The upper arm of a small humanoid is open at the front between shoulder and elbow, 100 mm apart, and needs closing against knocks and loose leads. The cover lies on the front of a flat bracket cheek 36 mm wide; below the shoulder axis the servo behind it has M2.5 threads at 28 mm, ±15 mm, and at 35.8 mm, ±8.5 mm. A shoulder fork turns 2 mm in front of that cheek and reaches 15 mm below that axis, and a tape band winds round the arm from 16.5 to 32.5 mm. The forearm bends forward 130° at the elbow, its two cheeks passing on either side, 40 mm apart inside. It carries no joint load; make six a year.

Nothing here needs depth, so the cover is a flat blank of 1.5 mm 5052-H32, cut by laser and held by the four screws that already clamp the bracket to the servo.

- It starts 17 mm below the shoulder axis, 2 mm below the shoulder fork's edge when the arm hangs down.
- Down to 40 mm it is 36 mm wide, flush with the bracket, so the tape band winds over even edges.
- Below that it narrows to 31 mm. The forearm's cheeks then pass with more than 4 mm at each side when the elbow bends.
- It ends at 108 mm, 8 mm past the elbow axis, so the front of the joint is covered as well.
- There is a 10 mm hole at 81 mm.
- Outer corners are rounded to 2 mm.

The part in OpenSCAD (millimetres):

```openscad
// Arm cover.

$fn = 96;
eps = 0.01;

THIN = 1.5;
CLEAR = 2.7;  // clearance hole of an M2.5 screw

// RX28 servo
row = 15;
hole = -28;
tail_hole = [8.5, -35.8];

BRACKET_WIDE = 36;
top = 17;
waist = 40;
bottom = 108;
ARM_COVER_WIDE = 31;
ARM_COVER_HOLE = [81, 10];  // distance, diameter
corner = 2;

// A flange's holes, in pairs: one by its row from the nose, and one at the tail.
flange_holes = [for (p = [[row, hole], tail_hole], s = [-1, 1]) [s * p[0], p[1]]];

// A rounded rectangle between four edges.
module span(x0, x1, y0, y1, corner) {
    translate([x0 + corner, y0 + corner])
        offset(r = corner)
            square([x1 - x0 - 2 * corner, y1 - y0 - 2 * corner]);
}

module holes(points, d) {
    for (p = points)
        translate([p[0], p[1], -eps])
            cylinder(d = d, h = THIN + 2 * eps);
}

difference() {
    linear_extrude(THIN) {
        span(-BRACKET_WIDE / 2, BRACKET_WIDE / 2, -waist, -top, corner);
        span(-ARM_COVER_WIDE / 2, ARM_COVER_WIDE / 2, -bottom, -top, corner);
    }
    holes(flange_holes, CLEAR);
    holes([[0, -ARM_COVER_HOLE[0]]], ARM_COVER_HOLE[1]);
}
```
